Where two links of a robot arm are clamped together, the steel clamp and its screws need a cover that people can touch. Heights are from the shoulder of the link that carries it.

1. Clamp: Ø112 outside, from 0.3 to 9.1 mm.
2. The next housing begins at 10 mm and turns past the cover. The two must never rub, and the seam must be too narrow for a finger.
3. That housing is Ø114 beside it, and the cover should look flush.
4. A fitter must be able to bare the screws by hand, and cover them again.
5. Indoor use with splashes and dust, for years in place. 1,200 a year.

A cover that moves aside by hand and needs no fastening is best a closed rubber hoop. It is moulded in EPDM, which stands years under slight stretch without cracking.

The bore is 109 mm on a 112 mm clamp. A bore of 111.7 mm would have 0.3 mm of stretch, too little to hold the band. Moulding can miss such a bore by 0.5 mm, and 20 °C of warming makes the rubber outgrow the steel by 0.3 mm. A loose band can creep across the gap and rub on the turning housing. From the 3 mm of stretch that the 109 mm bore gives, both together still leave 2.2 mm. The band grips with 3 % of stretch, and to push it aside over a Ø114 link takes 5 %. Its outside is moulded to 111.3 mm. The wall is 1.15 mm, which leaves the band about 0.15 mm proud of the links, near enough to flush.

It is moulded 9 mm wide, and the stretch narrows it by 0.1 mm. One edge rests against the link's shoulder, and the other ends 1.1 mm short of the turning housing. That gap is the joint's visible seam, far too narrow for a finger. The outer edge there is broken by 0.4 mm.

CAD program (CadQuery, mm):

```python
"""Large band. z = 0 is the face of the turning housing; the shoulder of the link that carries the band lies at z = -10, and the brief's heights run from there toward +z."""

import cadquery as cq

GAP = 1  # between the end face of a drive's housing and its output flange
BAND_T, BAND_GAP, BAND_EDGE, BAND_GRIP = 1, 1, 0.4, 1.5  # the band over the coupling's clamp lies captive between the two links' shoulders; its gap is the joint's dark seam
BAND_WALL = 1.15  # as moulded; BAND_T is the clamp's depth below the links' skin, and BAND_GRIP the stretch on radius

# J1 to J3
skin_d = 114
flange_t = 9
flange_face = -GAP - flange_t

# As moulded, before it is stretched over the clamp.
bore = skin_d / 2 - BAND_T - BAND_GRIP
rim = bore + BAND_WALL

result = (
    cq.Workplane("XY", origin=(0, 0, flange_face))
    .circle(rim)
    .circle(bore)
    .extrude(-BAND_GAP - flange_face)
    .faces(">Z")
    .edges(cq.selectors.RadiusNthSelector(-1))
    .chamfer(BAND_EDGE)
)
```
